- Front cover of a refrigerated benchtop centrifuge, presenting its touchscreen to a standing user.
- Datum: front wall's flat outer face; x from the machine's middle, heights from the bench.
- Front wall: 6.6 mm holes for M5 screws from behind, at (x, height) −170/280, 200/280, −300/225, −300/58, 0/58 and 300/58.
- Touchscreen, 260 g: window 158 × 96 mm, standing 4.5 mm off a 182 × 120 mm flange. Window centre at x 160, height 215, 72 mm ahead of the wall; face leans back 25° from upright.
- A bezel 1 mm thick, 290 × 167 mm, lies round the window, flush with it.
- Deck behind: top at height 300, sides at x ±357. The lid's edge comes down to 303. Plinth below: top at 43.
- Room ahead of the wall: 135 mm.
- Light finger loads; wiped with 70% ethanol; 3,000 a year.

The screen needs a sloping console, while the rest of the front can stay shallow. The console therefore sweeps across the full width, shallow at the left and deepest under the screen, where it reaches about 118 mm ahead of the wall. Elsewhere the front stands 31.5 mm out.

It is injection moulded in ABS V0 and leaves the mould front to back. The sides have 1° of draft, the top falls 2° toward the front, and the console's underside slopes 35°, so nothing hooks in the tool.

The console's underside varies from 3.2 to 4.1 mm with its sweep; the other walls are 3.5 mm. With the 1 mm bezel that equals the window's 4.5 mm step, so the glass ends flush. The screen opening is cut along the mould's pull. Through the slanted wall its edges shift 1.6 mm, so it has 3 mm to spare above and below the window, against 2 mm at the sides.

Six bosses take M5 heat-set inserts. Their cores run on to about the inside of the visible face, which avoids thick lumps. The bosses' own walls are still 3.1 to 3.3 mm where they meet that face, against 2.1 mm (60% of its thickness) to keep it free of sink marks, so faint rings may show. The cores should run 1 mm into the face, and the first mouldings be looked at for rings. The two cores at height 280 lie behind the sloping face, and their flat ends stop 1.8 mm short of it at the lower edge, which leaves a thick spot; these ends should be cut to the 25° slope. Two shallow creases run up the front.

The model, in FreeCAD:

```python
"""Fascia. The front wall's outer face is at y = SEAM_Y and the user stands toward -y; z is the height from the bench."""

import FreeCAD as App
import Part
from FreeCAD import Vector
from math import radians, tan

WIDTH = 720
FRONT = -300
RIM_Z = 43
DECK_Z = 300
TRAY_T = 3
WALL_T = 2.5
SIDE = WIDTH / 2 - TRAY_T
WALL_Y = -266  # inner face of the front wall
SEAM_Y = WALL_Y - WALL_T
SHELL, DRAFT, CORNER_R, CONSOLE_R, SWEEP_R = 3.5, 1, 28, 14, 3
CONSOLE_TILT, CHIN_TILT, CREASE_X, CREASE_FLANK, NOSE_TOP = 25, 35, 305, 1.2, DECK_Z - 5
X, Y, Z = Vector(1, 0, 0), Vector(0, 1, 0), Vector(0, 0, 1)
CONSOLE = App.Placement(Vector(0, FRONT - 2, DECK_Z - 2), App.Rotation(X, 90 - CONSOLE_TILT))
SWEEP = [(-370, -11), (-276, -21), (-212, -32), (-164, -46), (-117, -71), (-72, -105), (-26, -139), (21, -165), (69, -182), (160, -193), (238, -184), (310, -161), (370, -131)]
SCREEN_AT, SCREEN_W, SCREEN_H = (160, -92), 158, 96
BOSS_D, INSERT_D, INSERT_L = 11, 6, 8
FASCIA_BOSSES = [(-170, 280, 37.5), (200, 280, 37.5), (-300, 225, 28), (-300, 58, 28), (0, 58, 28), (300, 58, 28)]  # x, z, depth of the core
SIDES = (-1, 1)


def shift(x, y, z):
    """A place moved without a turn."""
    return App.Placement(Vector(x, y, z), App.Rotation())


SCREEN = CONSOLE * shift(*SCREEN_AT, 0)


def outline(*corners):
    """A face through corners (x, y, z)."""
    points = [Vector(*c) for c in corners]
    return Part.Face(Part.makePolygon(points + points[:1]))


def above(place):
    """The space on the upper side of a place's xy plane."""
    return Part.makeBox(2000, 2000, 1000, Vector(-1000, -1000, 0)).transformed(place.toMatrix())


def boss(depth):
    """A drafted boss from z = 0 up, cored for a heat-set insert."""
    r = INSERT_D / 2
    profile = [(r, 0), (BOSS_D / 2, 0), (BOSS_D / 2 + 0.6, 60), (0, 60), (0, depth), (r - 0.01 * depth, depth), (r, INSERT_L)]
    return outline(*[(u, 0, v) for u, v in profile]).revolve(Vector(0, 0, 0), Z, 360)


def nose(half, z0, z1, inset, back=SEAM_Y, draft=DRAFT):
    """The upright front with its round corners, drafted toward the front."""
    slope, y = tan(radians(draft)), FRONT + inset
    lean, end = (back - y) * slope, back + inset
    section = [(end, z0 + inset), (end, z1 - inset), (y, z1 - inset - lean), (y, z0 + inset + lean)]
    body = outline(*[(-WIDTH, u, v) for u, v in section]).extrude(X * (2 * WIDTH))
    w, r = half - inset, CORNER_R - inset
    plan = outline((w, end, 0), (-w, end, 0), (lean - w, y, 0), (w - lean, y, 0)).extrude(Z * DECK_Z)
    plan = plan.makeFillet(r, [e for e in plan.Edges if e.BoundBox.ZLength > 10 and e.CenterOfMass.y < end - 1])
    body = body.common(plan)
    if inset:  # inside corners of half the wall
        body = body.makeFillet(inset / 2, [e for e in body.Edges if e.BoundBox.ZLength < 10 and e.CenterOfMass.y < end - 1])
    return body


def fascia_body(inset):
    """The fascia as a solid, inset from its outer faces: the nose with its two creases, and the console that sweeps out of it."""
    past = 0 if inset else 10  # the outer blend runs past the seam and is trimmed there
    grow = past * tan(radians(DRAFT))
    face, w, end = CONSOLE * shift(0, 0, -inset), SIDE - inset + grow, SEAM_Y + inset + past
    lean, chin = 170 * tan(radians(DRAFT)), App.Rotation(X, -CHIN_TILT).multVec(Y)

    console = outline((w, end, RIM_Z), (-w, end, RIM_Z), (lean - w, end - 170, RIM_Z), (w - lean, end - 170, RIM_Z))
    console = console.extrude(Z * (DECK_Z - RIM_Z + 10)).cut(above(face))
    # the two sloping side edges
    slanted = [e for e in console.Edges if e.BoundBox.YLength > 50 and e.BoundBox.ZLength > 50]
    console = console.makeFillet(CONSOLE_R - inset, slanted)

    points = [Vector(x, v + inset, 0) for x, v in SWEEP]
    edge = Part.BSplineCurve()
    edge.interpolate(points)
    rest = Part.makePolygon([points[-1], Vector(SWEEP[-1][0], 60, 0), Vector(SWEEP[0][0], 60, 0), points[0]])
    sweep = Part.Face(Part.Wire([edge.toShape()] + rest.Edges))
    start = face * App.Placement(chin * -10, App.Rotation())
    console = console.common(sweep.transformed(start.toMatrix()).extrude(chin * 200))
    console = console.common(above(shift(0, 0, RIM_Z + 5)))
    # the chin's edges, without those at the back and at the bottom
    rim = [
        e
        for f in console.Faces
        if isinstance(f.Surface, Part.SurfaceOfExtrusion)
        for e in f.Edges
        if e.CenterOfMass.y < end - 1 and e.CenterOfMass.z > RIM_Z + 6
    ]
    console = console.makeFillet(inset / 2 or SWEEP_R, rim)

    front = nose(SIDE - 1 + grow, RIM_Z + 0.5 - grow, NOSE_TOP + grow, inset, SEAM_Y + past)
    body = front.fuse(console).removeSplitter()
    if not inset:
        # the edges where the console meets the nose
        joint = []
        for e in body.Edges:
            middle = e.discretize(3)[1]
            if middle.y < end - 1 and all(p.distToShape(Part.Vertex(middle))[0] < 0.01 for p in (console, front)):
                joint.append(e)
        body = body.makeFillet(SHELL / 2, joint)
        body = body.cut(above(App.Placement(Vector(0, SEAM_Y, 0), App.Rotation(X, -90))))
        for s in SIDES:  # creases, they end under the console's blend
            crease = Part.makeBox(CREASE_FLANK, CREASE_FLANK, NOSE_TOP, Vector(-CREASE_FLANK / 2, -CREASE_FLANK / 2, 0))
            crease.rotate(Vector(0, 0, 0), Z, 45)
            crease.translate(Vector(s * CREASE_X, FRONT, 0))
            body = body.cut(crease.cut(console.translated(Vector(0, 0, -SHELL / 2))))
    body = body.cut(above(App.Placement(Vector(0, SEAM_Y, DECK_Z - inset), App.Rotation(X, 2 * DRAFT))))
    if inset:
        top = max(body.Faces, key=lambda f: f.CenterOfMass.z)
        body = body.makeFillet(inset / 2, [e for e in top.Edges if e.CenterOfMass.y < end - 1])
    return body


room = fascia_body(SHELL)
for x, z, depth in FASCIA_BOSSES:
    place = App.Placement(Vector(x, SEAM_Y, z), App.Rotation(X, 90))
    room = room.cut(boss(depth).transformed(place.toMatrix()))

fascia = fascia_body(0).cut(room)
# the screen's window, SCREEN_W + 4 by SCREEN_H + 6 with corners of 2
window = Part.makePlane(SCREEN_W, SCREEN_H + 2, Vector(-SCREEN_W / 2, -(SCREEN_H + 2) / 2, 0)).makeOffset2D(2)
window = window.transformed(SCREEN.toMatrix()).translated(Y * -10)
fascia = fascia.cut(window.extrude(Y * 20))

result = fascia
Part.show(result)
```
